Cars that run into the back of a container carrier must not slide under it. Design the crossbar that stops them, to UN R58.

- Two posts hang from the frame, centred 430 mm either side of the middle. Each is 80 mm wide, with a flat rear face that ends 380 mm above the road.
- The bar's face must be at least 120 mm high, and its underside no more than 450 mm above the road.
- Test loads, pressed forward one at a time: 180 kN in line with a post, and 100 kN at 967 mm from the middle.
- At each end it carries a 40 mm square rail for the side panels. The rails' inner faces are 1,196 mm from the middle, and their centres 440 mm above the road.
- Outdoors, with salt.
- 50 a year.

The 100 kN near the end governs, since the bar sticks out beyond its post like a cantilever. From the post's edge at 470 mm the lever is 497 mm, so the moment is 50 kNm.

A rectangular S355 tube of 160 × 120 × 8 mm, with its 160 mm side along the push, has a modulus of 180 cm³ with its rounded corners. That gives 276 MPa against a yield of 355 MPa. The same tube laid the other way would reach about 325 MPa. The 120 mm side then forms the face, exactly the height that the rule asks for.

Centred at 440 mm, the bar spans 380 to 500 mm above the road. Its underside is level with the posts' ends, so they meet it over its full height.

Sawing it square to 2,393 mm lets both ends butt against the panel rails. It has no holes, and is welded and painted with the frame. A 40 mm rail covers only part of each 144 × 104 mm opening, so open ends would let salt water in where the paint doesn't reach. A 4 mm steel plate of 143 × 103 mm with its corners rounded to 5 mm therefore closes each end. It lies flush with the tube's end, since a plate set in by 5 mm would leave a slot behind the rail that paint can't reach either. Its outer edge is chamfered by 3 mm, welded all round and ground flush before the rails go on. Each rail is then welded along every edge that lies on the bar's end, and along the bar's front edge, where the rail runs on forward. This closes the joint all round and keeps water out from behind the rail.

The model, in build123d:

```python
"""Rear guard. It lies along z from its right-hand end; x points rearward and y up from its centre line, which runs 440 above the road."""

import math
from build123d import *

WALL = 4
BOND = 0.15
SIDE = 1245  # outer face of skirts and tail panels
BAR = (160, 120, 8)
END_PLATE = 4  # thickness of the plate that is welded flush into each end
HOOK_PLAY = 0.5
HOOK_ROOM = WALL + BOND + WALL + HOOK_PLAY  # from a panel's outside to its rail
TAIL_RAIL = (40, 40, 3)
TAIL_RAIL_X = SIDE - HOOK_ROOM - TAIL_RAIL[0]


def polygon(corners):
    """A face through corners (u, v), each rounded if it has a radius as third number."""
    points = [Vector(c[0], c[1]) for c in corners]
    ends, edges = [], []
    for k, corner in enumerate(corners):
        here = points[k]
        back, on = (points[k - 1] - here).normalized(), (points[(k + 1) % len(points)] - here).normalized()
        radius, half = corner[2] if len(corner) > 2 else 0, math.radians(back.get_angle(on)) / 2
        reach = radius / math.tan(half) if radius else 0
        crown = here + (back + on).normalized() * (radius / math.sin(half) - radius) if radius else None
        ends.append((here + back * reach, crown, here + on * reach))
    for (start, crown, end), following in zip(ends, ends[1:] + ends[:1]):
        if crown is not None:
            edges.append(Edge.make_three_point_arc(start, crown, end))
        if (following[0] - end).length > 1e-6:
            edges.append(Edge.make_line(end, following[0]))
    face = Face(Wire(edges))
    return face if face.normal_at().Z > 0 else -face


def rod(d, start, end, mode=Mode.ADD):
    """A cylinder from one point to another, in the part that is being built."""
    way = Vector(end) - Vector(start)
    add(Solid.make_cylinder(d / 2, way.length, Plane(start, z_dir=way)), mode=mode)


def bore(d, start, end):
    rod(d, start, end, Mode.SUBTRACT)


def rectangle(u, v, radius=0):
    return polygon([(u[0], v[0], radius), (u[1], v[0], radius), (u[1], v[1], radius), (u[0], v[1], radius)])


def centred(width, length, radius=0):
    return rectangle((-width / 2, width / 2), (-length / 2, length / 2), radius)


size = BAR
length = 2 * TAIL_RAIL_X
holes = ()

width, height, wall = size
with BuildPart() as part:
    extrude(centred(width, height, 1.5 * wall), amount=length, dir=(0, 0, 1))
    # The hollow ends at the plates; they are drawn with the weld that fills the gap round them
    extrude(Pos(0, 0, END_PLATE) * centred(width - 2 * wall, height - 2 * wall, wall / 2), amount=length - 2 * END_PLATE, dir=(0, 0, 1), mode=Mode.SUBTRACT)
    for hole in holes:
        bore(*hole)

result = part.part
```
